Two 6004 bearings sit side by side on a robot's wheel shaft, and something has to keep their inner rings apart. The shaft's seat is 20.01 mm. The facing sides of the rings are 6 mm apart; each inner ring is 27 mm across on its face, and the outer rings begin just beyond that and must not be touched.

The piece turns with the shaft at up to 250 rpm. The second bearing is pressed home against it, with up to 2 kN. In use it sees no more than 150 N of side thrust. It sits behind a seal, in clean air. The robot has two, so 200 a year.

The largest load is the press at assembly, so I check that first. A ring 25 mm outside and 20.1 mm inside, with its outer edges broken by 0.3 mm, keeps about 150 mm² of face. The bearing's ring is rounded at its bore, by 1 to 1.5 mm, so only some 52 mm² of that is sure to touch. At 2 kN that is 38 MPa, which 6061-T6 aluminium carries easily, so there is no need for hardened steel.

The 25 mm outside stays 1 mm inside the inner ring's rim all round and can't rub on the outer ring. The bore has 0.09 mm of play on the shaft and slides on by hand between the two pressing operations.

It is turned and bored from tube, then parted off. The second face is turned as well, because the two faces set the 6 mm and keep the bearings square.

CAD program (CadQuery, mm):

```python
"""Bearing spacer. Between the two inner rings, which are pressed onto the shaft."""

import cadquery as cq

SPACER_PLAY = 0.1
BEARING_D = 20
BEARING_W = 12
BEARING_AT = (192, 210)
COLLAR_OD = 25

length = BEARING_AT[1] - BEARING_AT[0] - BEARING_W
spacer = (
    cq.Workplane("XY")
    .circle(COLLAR_OD / 2)
    .extrude(length)
    .faces("<Z or >Z")
    .edges()
    .chamfer(0.3)
    .cut(cq.Workplane("XY").circle((BEARING_D + SPACER_PLAY) / 2).extrude(length))
)

result = spacer
```
